This front wall ties together the four lengthwise plates of a welded steel chassis that carries 20 t on four rollers. Sizes are from the centre-line and the floor.

- Inner walls, 25 mm thick, butt on its back at 136 to 161 mm each side, 15 to 159 mm high.
- Side plates, 20 mm thick, likewise at 300 to 320 mm, 59 to 159 mm high. Each pushes its end up with 30 kN.
- A deck rests on its top at 159 mm.
- A 25 mm wide nose under the deck presses its back at the centre, 131 to 159 mm high: 24 kN, and 67 kN for 10 s.
- Motor leads cross at 24 mm each side, 115 mm high. A 14 mm plug must pass beside a 7 mm lead. A slit rubber grommet for a 24 mm hole then goes round the leads.
- A 32 kg box hangs on two lugs on its front, 274.5 mm each side, 94 to 130 mm high.
- Dry halls; 300 a year.

The wall bends two ways: upward at its ends, and lengthwise at its middle under the nose. I cut it from 25 mm S355 plate and powder-coat it with the frame.

Where the depth falls to 100 mm, 210 mm from the centre, the side plate's 30 kN gives 30,000 × 100 / 41,700 = 72 MPa. The nose's 67 kN, over the 272 mm between the inner walls, gives about 67,000 × 272/8 / 15,000 = 152 MPa, if the whole height shares it and the inner walls keep the plate from turning there. If it can turn freely, it is 304 MPa. The 72 MPa lies further out. At the centre, where the wall is 144 mm deep, the side plates' 30 kN adds 30,000 × 162 / 86,400 = 56 MPa if the load comes down at the inner walls, and 30,000 × 310 / 86,400 = 108 MPa if the deck lays it on the centre. Together that is 208 to 412 MPa, and the yield of S355 at this thickness is 345 MPa. The nose also presses only near the top, so this needs a test.

The foot reaches down to 15 mm with the inner walls and runs 5 mm past them, which leaves room for the weld. From there a 45 degree edge, rounded at 20 mm, rises to the side plates' lower edge.

Plug and lead need 21 mm and the grommet 24 mm, so both holes are 24 mm. Their tops lie at 127 mm, and the nose bears on solid plate.

The model, in CadQuery:

```python
"""Front wall, lying on its back: x is across from the centre-line, y is the height above the floor, and z runs forward from the back face."""

import cadquery as cq

HALF_WIDTH = 320
FRAME_TOP, FRAME_BOTTOM, SKIRT = 159, 15, 59
END_T = 25  # the end walls carry the load out to the side plates
KNEE_X = 166
SKIRT_X = KNEE_X + SKIRT - FRAME_BOTTOM
SKIRT_R = 20
WAY_D, WAY_X, WAY_Z = 24, 24, 115  # ways for the motor leads

half = [(KNEE_X, FRAME_BOTTOM), (SKIRT_X, SKIRT), (HALF_WIDTH, SKIRT), (HALF_WIDTH, FRAME_TOP)]

result = (
    cq.Workplane("XY")
    .polyline(half + [(-x, y) for x, y in half[::-1]])
    .close()
    .extrude(END_T)
    .edges("|Z")
    .filter(lambda e: abs(abs(e.Center().x) - SKIRT_X) < 1)
    .fillet(SKIRT_R)
    .faces(">Z")
    .workplane(origin=(0, 0, 0))
    .pushPoints([(-WAY_X, WAY_Z), (WAY_X, WAY_Z)])
    .hole(WAY_D)
)
```
